This part holds a folding castor leg out from the side rail of a trolley of about 230 kg. Take the rail's outer face as datum. The leg's 10 mm plate goes on the part's outer end, and the castor's swivel axis lies 25 mm beyond that plate. The wheel swings 85 mm inward from the axis, and must miss a heating pipe whose edge is 4.5 mm inside the datum by at least 10 mm. A pivot boss, 28 mm in diameter, reaches 34 mm back from the plate on the part's centre line. A locking knob, 33 mm across, works 44 mm below that line. The wheel's contact point, which swings 35 mm round the axis, brings 1,500 N upward, and 600 N sideways at 222 mm below the line. Each year takes 40, in a wet glasshouse.

Clearance sets the length. The wheel's inner reach lies at L + 10 + 25 − 85 mm from the rail's face, so L = 60 mm passes the pipe by 14.5 mm.

The boss needs a hollow part, and box tube of 40 × 40 × 2 gives it 36 mm inside. Its underside is 20 mm below the centre line, which leaves 7.5 mm above the locking knob.

With the wheel turned outward, the two loads can add at the rail: 1,500 × 130 + 600 × 222 = 328 N·m. Divided by 3,470 mm³, that is 95 MPa, well within the yield of 304.

It is a plain square-cut length. Both ends are welded all round. Meanwhile the hot air escapes through the pivot boss, which is bored through and has no screw in it yet, so the tube needs no holes or machining.

The part in CadQuery (millimetres):

```python
"""Leg stub."""

import cadquery as cq

TUBE = (40, 2, 4)
LEG_STUB = 60

side, wall, radius = TUBE
inner = side - 2 * wall

section = (
    cq.Sketch()
    .rect(side, side)
    .vertices()
    .fillet(radius)
)
bore = (
    cq.Sketch()
    .rect(inner, inner)
    .vertices()
    .fillet(radius - wall)
)

tube = cq.Workplane("XY").placeSketch(section).extrude(LEG_STUB)
result = tube.cut(cq.Workplane("XY").placeSketch(bore).extrude(LEG_STUB))
```
